A 46 g toy spider hangs on its driven axle, and its tail, which ends in a spider's web, drags on the floor behind to stop the body from turning: the motor can push back with 25 mN m. Measured from the axle in the body's frame (y rearward, z up), the tail enters a 4.15 mm square socket at y 8.4 that closes at z −7.2, and a 2 mm screw comes down through it to z −12. The body rests nose down by 10° with the axle 40.6 mm above the floor and rises 15 mm at every step; a screwdriver must still pass upward at x 3, y 28. It slides on hard floors and has to survive rough hands, at 300,000 a year.

Sliding all day on a floor points to acetal, and the curved rod and web come out of one two-part mould, parted along their middle.

The square post keeps the tail from twisting in its socket. As drawn, its underside meets the front of the rod in a sharp inner corner of 120°, on the side that the floor's push stretches, where a knock could start a crack: this corner must be rounded to 0.5 mm before the mould is cut. The rod is 2.2 to 3.2 mm wide. With the body 10° nose down it touches the floor about 63 mm behind the axle, so the reaction is 25 / 63 = 0.40 N. About 37 mm ahead of that, on the 2.2 × 2.1 mm section, this makes 15 N mm and some 15 MPa, low for acetal.

At x 3 the driver's axis passes 1.9 mm from the rod's side.

The web has five ribs, a 0.9 mm sheet and an outer thread. It curves up behind its lowest point on a 75 mm radius, so that it rides on the floor like a ski as the body pitches. A hard knock at the tip will bend it; that is the price of a slender tail. Each rib ends in a 2 mm ball. Tapered to a bare end of 0.85 mm, it would enter the 1.02 mm slot of the sharp-point gauge for toys with 0.17 mm to spare; the ball sinks 0.14 mm into the slot, short of the gauge's feeler 0.38 mm down. The ribs stay 1.3 mm thick up to the balls, so that these don't sit on thin necks. The outermost two balls touch the floor as the body rises, and being round they slide on it.

CAD program (FreeCAD, mm):

```python
"""Tail."""

import math
import FreeCAD as App
import Part
from FreeCAD import Vector

LEAD_IN = 0.3
FAR = 60  # longer than the body in any direction
TAIL_Y, TAIL_POST, TAIL_POST_Z = 8.4, 4, -7.2
TAIL_HEEL = [(9.2, -13.6), (11.4, -17.4)]  # the post's underside runs into the rod
TAIL_ROWS = [(0, 8.7, -12.7, 2.9, 2.6, 2), (0, 11.4, -17.4, 2.6, 2.4, 2), (0, 14.2, -23, 2.4, 2.3, 2), (0, 16.7, -28.5, 2.3, 2.2, 2), (0, 20.4, -34.2, 2.2, 2.1, 2),
             (0, 25, -38.7, 2.2, 2, 2), (0, 33.6, -43.8, 2.2, 1.9, 2), (0, 41, -46.7, 2.4, 1.9, 2), (0, 47, -48.3, 2.8, 1.9, 2), (0, 53, -49.5, 3.2, 1.9, 2)]
WEB_LOW, WEB_R, WEB_T = (69, -51.2), 75, 0.9  # the web is curved like a ski: its lowest point and its radius
WEB_ROOT_Y = 50
WEB_RIBS = [(0, 88.5), (7.3, 82), (8.1, 72.4)]  # their tips
WEB_RIB_D, WEB_TIP_D, WEB_FLARE = (1.8, 1.3), 2, 1.15  # each rib ends in a ball, too thick for the sharp-point gauge
WEB_SHEET_Y, WEB_THREAD_Y, WEB_THREAD_W, WEB_SAG = (77, 74.2, 70.4), (83.4, 79.6), 0.9, 0.9  # where sheet and outer thread meet the ribs
SCREW_L = 6
SCREW_PILOT = 1.6
TAIL_SCREW_Z = -6
SIDES = (1, -1)


def eased(rows, count):
    """Rows at even steps, on curves that pass through the given ones without overshooting them."""
    steps = [math.dist(a[:3], b[:3]) for a, b in zip(rows, rows[1:])]
    rates = [[(v - u) / h for u, v in zip(a, b)] for a, b, h in zip(rows, rows[1:], steps)]
    slopes = [rates[0], *([2 * p * q / (p + q) if p * q > 0 else 0 for p, q in zip(a, b)] for a, b in zip(rates, rates[1:])), rates[-1]]
    out = []
    for i in range(count):
        s, k = i * sum(steps) / (count - 1), 0
        while k < len(steps) - 1 and s > steps[k]:
            s, k = s - steps[k], k + 1
        t, h = s / steps[k], steps[k]
        out.append([(1 + 2 * t) * (1 - t) ** 2 * a + t * (1 - t) ** 2 * h * p + t * t * (3 - 2 * t) * b + t * t * (t - 1) * h * q
                    for a, b, p, q in zip(rows[k], rows[k + 1], slopes[k], slopes[k + 1])])
    return out


def oval(angle, fullness):
    """A point of the unit superellipse: fullness 2 is a circle, 4 a rounded square."""
    c, s = math.cos(angle), math.sin(angle)
    r = (abs(c) ** fullness + abs(s) ** fullness) ** (-1 / fullness)
    return r * c, r * s


def limb(rows, across, count=14):
    """A smooth solid along the rows' centres; their width lies along across."""
    rows, wires = eased(rows, count), []
    for k, (*centre, wide, thick, fullness) in enumerate(rows):
        way = (Vector(*rows[min(k + 1, count - 1)][:3]) - Vector(*rows[max(k - 1, 0)][:3])).normalize()
        x_dir = (across - way * way.dot(across)).normalize()
        y_dir = way.cross(x_dir)
        ring = [oval(math.radians(30 + 30 * i), fullness) for i in range(12)]
        points = [Vector(*centre) + x_dir * (x * wide / 2) + y_dir * (y * thick / 2) for x, y in ring]
        curve = Part.BSplineCurve()
        curve.interpolate(Points=points, PeriodicFlag=True, Parameters=[float(i) for i in range(13)])
        wires.append(Part.Wire([curve.toShape()]))
    return Part.makeLoft(wires, True, False, False, 8)


def pair(shape):
    """A feature of the left side and its twin on the right."""
    return [shape, shape.mirror(Vector(0, 0, 0), Vector(1, 0, 0))]


def web_z(y):
    """The height of the web's middle surface."""
    return WEB_LOW[1] + WEB_R - math.sqrt(WEB_R**2 - (y - WEB_LOW[0]) ** 2) if y > WEB_LOW[0] else WEB_LOW[1] + (y - WEB_LOW[0]) ** 2 / (2 * WEB_R) * 0.9


def on_rib(k, y):
    x, tip = WEB_RIBS[k]
    return Vector(x * ((y - WEB_ROOT_Y) / (tip - WEB_ROOT_Y)) ** WEB_FLARE, y, 0)


def sagging(a, b):
    """An arc from rib to rib that sags towards the root."""
    way = (b - a).normalize()
    middle = (a + b) * 0.5 + Vector(way.y, -way.x, 0) * WEB_SAG
    return Part.Arc(a, middle, b).toShape()


def make_web():
    """Sheet and outer thread, cut from a curved band."""
    corners = [on_rib(k, y) for k, y in enumerate(WEB_SHEET_Y)]
    sheet = [sagging(a, b) for a, b in zip(corners, corners[1:])]
    sheet.append(Part.makePolygon([corners[-1], on_rib(2, WEB_ROOT_Y + 11), Vector(0, WEB_ROOT_Y + 2, 0), corners[0]]))

    a, b = (on_rib(k, y) for k, y in enumerate(WEB_THREAD_Y))
    c, d = (on_rib(k, y + 1.2 * WEB_THREAD_W) for k, y in enumerate(WEB_THREAD_Y))
    thread = [sagging(a, b), Part.makeLine(b, d), sagging(c, d), Part.makeLine(c, a)]

    blanks = []
    for edges in (sheet, thread):
        blanks += pair(Part.Face(Part.Wire(edges)).extrude(Vector(0, 0, -FAR)))
    outline = blanks[0].multiFuse(blanks[1:]).removeSplitter()

    stations = range(WEB_ROOT_Y - 2, 92, 4)
    upper, lower = ([Vector(-12, y, web_z(y) + side * WEB_T / 2) for y in stations] for side in SIDES)
    top, bottom = Part.BSplineCurve(), Part.BSplineCurve()
    top.interpolate(upper)
    bottom.interpolate(lower)
    flank = Part.Wire([top.toShape(), Part.makeLine(upper[-1], lower[-1]), bottom.toShape(), Part.makeLine(lower[0], upper[0])])
    band = Part.Face(flank).extrude(Vector(24, 0, 0))
    return outline.common(band)


def post_outline(z, grow):
    """The post's rounded square at height z, grown on all sides."""
    h, r = TAIL_POST / 2 - 1.2, 1.2 + grow
    arcs = [Part.makeCircle(r, Vector(x * h, TAIL_Y + y * h, z), Vector(0, 0, 1), 90 * k, 90 * k + 90)
            for k, (x, y) in enumerate([(1, 1), (-1, 1), (-1, -1), (1, -1)])]
    edges = []
    for arc, following in zip(arcs, arcs[1:] + arcs[:1]):
        edges += [arc, Part.makeLine(arc.valueAt(arc.LastParameter), following.valueAt(following.FirstParameter))]
    return Part.Wire(edges)


def make_root():
    """Square post in the belly."""
    draft = math.tan(math.radians(0.6))
    post = Part.makeLoft([
        post_outline(TAIL_POST_Z, -LEAD_IN),
        post_outline(TAIL_POST_Z - LEAD_IN, LEAD_IN * draft),
        post_outline(TAIL_HEEL[1][1], (TAIL_POST_Z - TAIL_HEEL[1][1]) * draft),
    ], True, True)
    flank = [(0, TAIL_HEEL[0][1]), *TAIL_HEEL, (TAIL_HEEL[1][0], -FAR), (0, -FAR), (0, TAIL_HEEL[0][1])]
    below = Part.Face(Part.makePolygon([Vector(-FAR, y, z) for y, z in flank])).extrude(Vector(2 * FAR, 0, 0))
    return post.cut(below)


def make_tail():
    tail = limb(TAIL_ROWS, Vector(1, 0, 0), 24)
    tail = tail.fuse(make_web())
    for k, (x, tip) in enumerate(WEB_RIBS):
        rows = []
        for t in (0, 0.25, 0.5, 0.75, 0.94, 1):
            y = WEB_ROOT_Y + 1 + 0.7 * k + t * (tip - WEB_ROOT_Y - 1 - 0.7 * k)
            d = WEB_RIB_D[0] - 0.12 * k + t * (WEB_RIB_D[1] - WEB_RIB_D[0] + 0.12 * k)
            rows.append((on_rib(k, y).x, y, web_z(y), d, d, 2))
        spoke = limb(rows, Vector(1, 0, 0), 16)
        tail = tail.multiFuse(pair(spoke) if x else [spoke])
        tail = tail.multiFuse([Part.makeSphere(WEB_TIP_D / 2, Vector(side * x, tip, web_z(tip))) for side in (SIDES if x else (1,))])
    tail = tail.fuse(make_root())
    depth = TAIL_POST_Z - (TAIL_SCREW_Z - SCREW_L - 0.5)
    return tail.cut(Part.makeCylinder(SCREW_PILOT / 2, depth, Vector(0, TAIL_Y, TAIL_POST_Z), Vector(0, 0, -1)))


result = make_tail()
Part.show(result)
```
